We need 1,200 landing legs a year for a spraying drone that weighs 15 kg full and comes down on stubble and farm tracks. Each leg leans 15° outward between two metal seats of 20.1 mm bore whose floors are 360 mm apart; the upper seat is 28 mm deep, the lower one 30 mm. Measured from the leg's top end, an M3 bolt crosses it at 15 mm, and a clamped tank bracket is located by an M3 screw that enters from one side at 85.25 mm. Both screws lie fore and aft, square to the plane in which the leg leans. The hardest landing pushes up with 145 N at the skid's axis, 12 mm beyond the lower end.

Because the leg leans, the landing force bends it. From the skid's axis to the mouth of the upper seat is 344 mm along the leg, or 89 mm sideways, so the moment is 145 x 89 = 12.9 N m.

A phenolic laminate tube, 20 mm outside with a 1.5 mm wall, has a section modulus of 375 mm³. The stress is 34 MPa, about a third of the laminate's strength, which leaves something for shock. The tube is light, doesn't corrode, and needs only sawing to 360 mm and drilling in a jig.

The bolt's 3.1 mm hole goes through both walls. The bracket's locating hole goes through one wall only, as its screw just sets height and angle. Both run fore and aft, so they lie on the neutral axis when the leg bends outward and hardly weaken it.

The part in build123d (millimetres):

```python
"""Leg. It stands along z with its lower end at z = 0; the holes' heights count from there, not from the top end."""

import math
from build123d import *

FRAME_Z = 410
LEG_D = 20
ROD_D = 18
TUBE_WALL = 1.5
DOWEL_M3 = 3.1
SKID_TEE = dict(run=ROD_D, stem=LEG_D, band=25, width=34, shoulder=15, floor=12, length=42, pinches=(34,))
CLAMP_H = 19
PLATE_T = 2
PLATE_Z = FRAME_Z - CLAMP_H - PLATE_T
SPLAY = 15
FOAM_D = 40
SKID_Z = FOAM_D / 2
SOCKET_FLANGE = 10
SOCKET_BOLT = 25
LEG_L = round((PLATE_Z - SKID_Z) / math.cos(math.radians(SPLAY)) - SOCKET_FLANGE - SKID_TEE["floor"], 1)
BRACKET_Z = 297
LEG_HOLES = [LEG_L + SOCKET_FLANGE - down for down in (SOCKET_BOLT, round((PLATE_Z - BRACKET_Z) / math.cos(math.radians(SPLAY)), 2))]  # the socket's bolt, and the bracket's locator
UP = (Align.CENTER, Align.CENTER, Align.MIN)


def tube(outer, bore, length):
    with BuildPart() as part:
        with BuildSketch():
            Circle(outer / 2)
            Circle(bore / 2, mode=Mode.SUBTRACT)
        extrude(amount=length)
    return part.part


with BuildPart() as part:
    add(tube(LEG_D, LEG_D - 2 * TUBE_WALL, LEG_L))
    with Locations((0, 0, LEG_HOLES[0])):
        Cylinder(DOWEL_M3 / 2, 2 * LEG_D, rotation=(90, 0, 0), mode=Mode.SUBTRACT)
    with Locations((0, 0, LEG_HOLES[1])):
        Cylinder(DOWEL_M3 / 2, LEG_D, rotation=(90, 0, 0), align=UP, mode=Mode.SUBTRACT)

result = part.part
```
